Roof of a delivery robot's goods bay; it carries the door's pivot and drive. Keep it light. Origin: door axis; x right, y rear; mm.

- Uprights, M6: (±146,-55), (±146,85).
- Pivot: 12 spigot, 2.5 long, at the origin; three M3 from below at radius 14.5.
- Motor unit, fitted from below: its 30 wide pinion passes at (148.5,0). Its 4 mm dowels, 3 proud, at (155.5,-28) and (171.5,22) scatter by 0.11. M3 at (139.5,-28), (171.5,-28), (171.5,36). Screw heads at (139.5,24), (157.5,24). The gears have 0.3 backlash.
- Head posts, M4 from below: (-146,-10), (±30,148).
- Rubber stops, M3 from below: (-45,-123), (-43,124).
- M3, no nuts: guard at radius 151.5, 0° and ±54° from the front; sensors (-66,-72), (-71,-80), (-45,97), (-42,88); lamp (±74,42), socket (-58,42).
- Cable grommet, 30: (-108,121).
- A bracket stands behind y 158.
- The door turns round the rim, its inner face at radius 189.8.
- Head: 3 kg. Yearly: 2,000.

The head weighs only 3 kg, so 3 mm of aluminium sheet will do. It gives an M3 thread six turns, and it is as thick as the dowels stand proud. The outline is a disc of 185 mm radius, 4.8 mm inside the door, cut straight at y 156 to stay 2 mm off the bracket.

Most holes come from the laser. The gear centres need better, because 0.3 mm of backlash leaves little to lose. So the pivot's 12 mm hole and the dowels' seats are finished on the mill in one set-up. The first dowel gets a round hole of 4.02 mm. The second gets a slot 5.02 mm long that points at the first, so the distance between them may be 0.5 mm out either way, and they scatter by 0.11. Two round holes would jam.

A 34 mm opening lets the pinion through with 2 mm to spare, and 8 mm holes clear the screw heads. The motor unit can then leave downward without disturbing the door.

CAD program (CadQuery, mm):

```python
"""Head deck."""

import math
import cadquery as cq


def polar(r, bearing, z=None):
    """The point at that radius and bearing."""
    x, y = r * math.sin(math.radians(bearing)), -r * math.cos(math.radians(bearing))
    return (x, y) if z is None else (x, y, z)


def corners(x, y, at=(0, 0)):
    """Four points, x and y to each side of a middle."""
    return [(at[0] + i * x, at[1] + j * y) for i in (1, -1) for j in (-1, 1)]


def placed(places, points):
    """A pattern of points at each of several places, in plan."""
    return [(place * cq.Location((x, y, 0))).toTuple()[0][:2] for place in places for x, y in points]


PANEL_SEAT_Y = 162
DOOR_TRAVEL = 95
M3 = 3.4
M4 = 4.5
M6 = 6.6
DECK_T = 3
ALU_T = 4
GROMMET_HOLE = 30
UPPER_UPRIGHTS = [(146, -55), (-146, -55), (146, 85), (-146, 85)]
HEAD_DECK_R = 185
HEAD_WAY = (-108, 121)
LAMP_Y, LAMP_HOLES, LAMP_SOCKET_X = 42, [(-74, 0), (74, 0)], -58
MODULE = 1.5
PINION_TEETH = 18
RACK_TEETH = 180
PINION_X = MODULE * (PINION_TEETH + RACK_TEETH) / 2
MOTOR_HOLES = corners(9, 16.5, (0, 7.5))
RACK_SPAN = (-18, 102)
SPINDLE_SCREWS = [polar(14.5, b) for b in (0, 120, 240)]
DECK_PILOT = (12, 2.5)
MOTOR_PLATE_SCREWS = [(-9, -28), (23, -28), (23, 36)]
DOWEL, DOWEL_FIT, MOTOR_DOWELS = (4, 6), 0.02, [(7, -28), (23, 22)]  # ISO 2338, pressed in the plate and free in the deck
DOWEL_SLOT_L = DOWEL[0] + DOWEL_FIT + 1
DOWEL_SLOT_ANGLE = math.degrees(
    math.atan2(MOTOR_DOWELS[1][1] - MOTOR_DOWELS[0][1], MOTOR_DOWELS[1][0] - MOTOR_DOWELS[0][0])
)
PINION_WAY = 34
SCREW_HEAD_WAY = 8
GUARD_SCREWS = [polar(151.5, b) for b in (-54, 0, 54)]
ARM_SPAN = (-35, 103)
SENSOR_R = 101
SENSOR_BEARINGS = (ARM_SPAN[0] + 2, ARM_SPAN[1] + DOOR_TRAVEL - 2)
SENSOR_PLACES = [cq.Location(polar(SENSOR_R, b, 0), (0, 0, 1), b + turn) for b, turn in zip(SENSOR_BEARINGS, (180, 0))]
SENSOR_HOLES = [(16, -5), (16, 5)]
SENSOR_SCREWS = placed(SENSOR_PLACES, SENSOR_HOLES)
DOOR_STOPS = [polar(131, b) for b in (RACK_SPAN[0] - 2.3, RACK_SPAN[1] + DOOR_TRAVEL + 2.3)]
CAP_POSTS = [(-30, 148), (30, 148)]
SIDE_POST = (-146, -10)


def shifted(points, x=0, y=0):
    return [(u + x, v + y) for u, v in points]


# its rim lies over the open bay and is broken 0.3 from below; the edge is drawn sharp
deck = (
    cq.Workplane("XY")
    .circle(HEAD_DECK_R)
    .extrude(DECK_T)
    .moveTo(0, PANEL_SEAT_Y - ALU_T - 2 + 25)
    .rect(300, 50)
    .cutBlind(DECK_T)
)

for d, points in (
    (M6, UPPER_UPRIGHTS),
    (M4, [SIDE_POST] + CAP_POSTS),
    (M3, SPINDLE_SCREWS + DOOR_STOPS),
    (DECK_PILOT[0], [(0, 0)]),
    (13, [(LAMP_SOCKET_X, LAMP_Y)]),
    (3, GUARD_SCREWS + SENSOR_SCREWS + shifted(LAMP_HOLES, y=LAMP_Y)),
    (GROMMET_HOLE, [HEAD_WAY]),
    (PINION_WAY, [(PINION_X, 0)]),
    (SCREW_HEAD_WAY, shifted(MOTOR_HOLES[1::2], x=PINION_X)),
    (3, shifted(MOTOR_PLATE_SCREWS, x=PINION_X)),
    (DOWEL[0] + DOWEL_FIT, shifted(MOTOR_DOWELS[:1], x=PINION_X)),
):
    deck = deck.pushPoints(points).circle(d / 2).cutBlind(DECK_T)

deck = (
    deck.pushPoints(shifted(MOTOR_DOWELS[1:], x=PINION_X))
    .slot2D(DOWEL_SLOT_L, DOWEL[0] + DOWEL_FIT, DOWEL_SLOT_ANGLE)
    .cutBlind(DECK_T)
)

result = deck
```
